This is the face of a cutlery drawer that sits inside its opening, with a slide on each side. Positions are from the middle of the opening's lower edge and from the drawer's face.

- Opening: 370 wide, 165 high. The front must not rub, and must hide the slides.
- Drawer sides: 15 thick, outer faces at 171.9 to either side, starting 6 behind the face. Each has an upright groove inside, 7 deep, from 13.9 to 20.1 behind the face.
- Bottom: 6 thick, centred 13 up, reaching forward to 14.2 behind the face.
- Pull plate: four 3 x 16 screws through 2 mm of steel, 65 to either side and 27 above and below the opening's mid-height.
- Load: a 100 N yank on the pull.
- Heated rooms; 1200 a year.

The yank tries to pull the face off the sides, so the corner should hold by its shape as well as by glue. Each end is cut with a slot 8 wide for the side's front edge. Behind the slot stands a tongue 6 thick and 6.8 long, which hooks into the side's groove. A pull then presses wood on wood.

In front of the slot a lip 6 thick runs on 12.1 past the side and covers the slide.

The piece is mahogany, 368 x 161 x 20, which leaves 1 at each side and 2 above and below. A groove 6 deep and 6.2 high takes the bottom. Four pilots of 2.1 go 15 deep for the pull's screws and stay inside the 20 thickness.

The model, in CadQuery:

```python
"""Drawer front. Its lips reach over the slides."""

import cadquery as cq

CASE_H = 920
FOOT = 28
RAIL_H = 62
BAY, DIVIDER_H, DRAWERS = 370, 36, 4
FIT = 0.2
PLY = 6
HOUSING_D = 6
DRAWER_GAP = 2
DRAWER_PLAY = 1
FRONT_T = 20
DRAWER_T = 15
BOTTOM_Z = 13
LOCK_LIP, LOCK_SLOT, LOCK_TONGUE, DADO_D = 6, 8, 6, 7  # locked corner joint
SLIDE_T = 12.7
SLIDE_GIVE = 0.8  # such a slide takes a side space of 12.7 +0.8/-0
PULL_W, PULL_H, PULL_T, PULL_INSET = 152, 76, 2, 11
SMALL = (3, 16)
SIDES = (-1, 1)
GROOVE_W = PLY + FIT
OPENING = CASE_H - FOOT - 2 * RAIL_H
PITCH = (OPENING + DIVIDER_H) / DRAWERS
SLIDE_ROOM = SLIDE_T + SLIDE_GIVE / 2
DRAWER_W = BAY - 2 * DRAWER_PLAY
DRAWER_H = PITCH - DIVIDER_H
PULL_SCREWS = [(i * (PULL_W / 2 - PULL_INSET), k * (PULL_H / 2 - PULL_INSET)) for i in SIDES for k in SIDES]


def trench(size, *centres):
    """Grooves, housings and rebates: boxes taken away."""
    return cq.Workplane("XY").pushPoints(centres).box(*size)


face = (
    cq.Workplane("XY", origin=(0, 0, DRAWER_H / 2))
    .box(DRAWER_W, FRONT_T, DRAWER_H - 2 * DRAWER_GAP, centered=(True, False, True))
    .cut(trench((BAY, 2 * HOUSING_D, GROOVE_W), (0, FRONT_T, BOTTOM_Z)))
    .cut(trench((2 * (SLIDE_ROOM + DRAWER_T), LOCK_SLOT, 2 * PITCH), *[(s * BAY / 2, LOCK_LIP + LOCK_SLOT / 2, 0) for s in SIDES]))
    .cut(trench((2 * (SLIDE_ROOM + DRAWER_T - DADO_D + FIT), 2 * LOCK_TONGUE, 2 * PITCH), *[(s * BAY / 2, FRONT_T, 0) for s in SIDES]))
    .copyWorkplane(cq.Workplane("XZ", origin=(0, 0, DRAWER_H / 2)))
    .pushPoints(PULL_SCREWS)
    .hole(round(0.7 * SMALL[0], 1), SMALL[1] - PULL_T + 1)
)

result = face
```
